The rear of a 38 mm brushed motor needs closing, outdoors and against water jets. The part also carries one end of the armature.

Take the motor's axis as centre, with z = 0 at the face that presses the gasket and z positive away from the motor. The steel tube ends at z −0.75, where a 1 mm gasket is squeezed. Its mouth is bored 34.6 mm for a depth of 2.85 mm, and beyond that it is 33 mm. A keyway 3 mm wide runs along the tube on its +x side, out to radius 17.2 mm. It marks where the magnets are, and the cover must follow it.

The shaft turns in a bronze bush, 7 mm outside and 6 mm long, with its inner end at z −3.6. Two M3 screws arrive from the motor's other end at y ±13.5 and reach z 1.5; they pull the whole motor together. No screw may show from outside. Make 30,000 a year.

This is a shallow cup with bosses, so it is die-cast in A380, 6 mm thick outside with a 2.2 mm floor.

A spigot 3.6 mm long enters the tube's mouth and bottoms there. Since the mouth is 2.85 mm deep, exactly 0.75 mm is left for the gasket, however hard the screws are tightened. Spigot and bush seat are turned in one chucking, so the shaft runs true to the magnets. The seat is 6.97 mm, a press fit for the bush.

One tooth, 2.9 mm wide, stands on the spigot's end and enters the keyway. The cover therefore goes on in one position only, and its threads meet the tie screws.

The threads are blind. Past the chamfered mouths the screws engage 4.7 mm, and about 2 mm of metal stays closed behind the drill's point, so nothing shows and nothing leaks.

CAD program (FreeCAD, mm):

```python
"""Motor end cover."""

from math import radians, tan

import FreeCAD as App
import Part
from FreeCAD import Vector

OUTER_DRAFT = 1.5
INNER_DRAFT = 3
CAST_STOCK, LEAD_IN = 0.3, 0.4
MOTOR_D = 38
END_COVER_L = 6
SPIGOT_D = 34.54
SPIGOT_L = 3.6
CUP_D = 31
CUP_FLOOR = 2.2
NOSE_D = 11
SHAFT_HOLE_D = 4.5
BUSH_D = 7
BUSH_L = 6
BUSH_SEAT_D = 6.97
TIES = [(0, 13.5), (0, -13.5)]
TIE_TAP = 5.9
TIE_DRILL = 7.1
TIE_D = 3
KEYWAY_W, KEYWAY_R, TOOTH_L, TOOTH_T, TOOTH_PLAY = 3, 17.2, 1.8, 1.4, 0.1  # the tooth on the spigot's end sets the cover to the tube's keyway
CENTRE = (0, 0)


def round_boss(place, d, start, end, draft=0):
    """Round boss, d across at height start and narrowing by the draft angle toward height end."""
    length = abs(end - start)
    base = Vector(place[0], place[1], start)
    way = Vector(0, 0, 1 if end > start else -1)
    if draft:
        return Part.makeCone(d / 2, d / 2 - length * tan(radians(draft)), length, base, way)
    return Part.makeCylinder(d / 2, length, base, way)


def turned(points):
    """A body of revolution about z through (radius, height) points."""
    outline = [Vector(r, 0, z) for r, z in points]
    section = Part.Face(Part.makePolygon(outline + outline[:1]))
    return section.revolve(Vector(0, 0, 0), Vector(0, 0, 1), 360)


def tapped(shape, places, d, core, face, tap_depth, drill_depth):
    """Blind tapped holes running toward +z, with the drill's 140 degree point."""
    for x, y in places:
        shape = shape.cut(round_boss((x, y), d, face, face + tap_depth))
        drill = round_boss((x, y), core, face, face + drill_depth)
        point = Part.makeCone(core / 2, 0, core / 2 * tan(radians(20)), Vector(x, y, face + drill_depth))
        shape = shape.cut(drill.fuse(point))
    return shape


def lead_in(shape, places, d, face, way):
    """Chamfers the mouths of holes that run from the face toward +z (way 1) or -z (way -1)."""
    for place in places:
        shape = shape.cut(round_boss(place, d + 2 * LEAD_IN, face, face + way * LEAD_IN, 45))
    return shape


def edges_at(shape, height):
    return [e for e in shape.Edges if abs(e.CenterOfMass.z - height) < 1e-4]


def spigot_tooth(end):
    """Stands on the end of a spigot and enters the tube's keyway."""
    top, tip = end + 0.5, end - TOOTH_L
    inset = (top - tip) * tan(radians(2))
    x_max = KEYWAY_R - 0.2
    x_min = x_max - TOOTH_T
    half = (KEYWAY_W - TOOTH_PLAY) / 2
    # the wedge narrows along y, then is turned upright
    tooth = Part.makeWedge(x_min + inset, tip, -half + inset, -half, x_min,
                           x_max - inset, top, half - inset, half, x_max)
    return tooth.rotated(Vector(0, 0, 0), Vector(1, 0, 0), 90)


def spigot_path(shoulder, way):
    """The turned outline of a spigot for the motor tube, from its end to its shoulder."""
    end = shoulder + way * SPIGOT_L
    return [(SPIGOT_D / 2 - 0.2, end), (SPIGOT_D / 2, end - way * 0.3), (SPIGOT_D / 2, shoulder), (MOTOR_D / 2 + 1, shoulder)]


def turn_away(shape, path):
    return shape.cut(turned([*path, (path[-1][0], path[0][1])]))


def tie_boss(y, floor):
    """Boss for a tie screw on the -y side, round toward the centre and running out into the wall."""
    length = floor + SPIGOT_L
    r_top = 6.6 / 2
    r_end = r_top - length * tan(radians(INNER_DRAFT))
    straight = 10.6 - 6.6
    y_round = y + straight / 2
    nose = Part.makeCone(r_end, r_top, length, Vector(0, y_round, -SPIGOT_L), Vector(0, 0, 1), 180)
    web = Part.makeWedge(-r_end, -SPIGOT_L, -y_round, -y_round, -r_top,
                         r_end, floor, -y_round + straight, -y_round + straight, r_top)
    web = web.rotated(Vector(0, 0, 0), Vector(1, 0, 0), 90)
    return nose.fuse(web).removeSplitter()


def motor_end_cover_casting():
    floor = END_COVER_L - CUP_FLOOR

    room = round_boss(CENTRE, CUP_D, -SPIGOT_L, floor, INNER_DRAFT)
    room = room.cut(round_boss(CENTRE, NOSE_D + 0.5, floor, -SPIGOT_L, INNER_DRAFT))
    room = room.makeFillet(0.8, edges_at(room, floor))
    boss = tie_boss(-13.5 * 1.15, floor)
    room = room.cut(boss)
    room = room.cut(boss.rotated(Vector(0, 0, 0), Vector(0, 0, 1), 180))

    casting = round_boss(CENTRE, MOTOR_D, -CAST_STOCK, END_COVER_L, OUTER_DRAFT)
    casting = casting.makeFillet(0.6, edges_at(casting, END_COVER_L))
    casting = casting.fuse(round_boss(CENTRE, SPIGOT_D + 2 * CAST_STOCK + 0.2, 0, -SPIGOT_L, 2))
    casting = casting.cut(room)
    casting = casting.fuse(spigot_tooth(-SPIGOT_L)).removeSplitter()
    casting = casting.cut(round_boss(CENTRE, BUSH_D - 2 * CAST_STOCK, -SPIGOT_L, BUSH_L - SPIGOT_L - CAST_STOCK, INNER_DRAFT))
    casting = casting.cut(round_boss(CENTRE, SHAFT_HOLE_D + 0.5, -SPIGOT_L, floor, 2))
    return casting


cover = motor_end_cover_casting()
cover = turn_away(cover, spigot_path(0, -1))
cover = cover.cut(round_boss(CENTRE, BUSH_SEAT_D, -SPIGOT_L, BUSH_L - SPIGOT_L))
cover = tapped(cover, TIES, TIE_D, 2.5, -SPIGOT_L, TIE_TAP, TIE_DRILL)
cover = lead_in(cover, TIES, TIE_D, -SPIGOT_L, 1)

result = cover.removeSplitter()
Part.show(result)
```
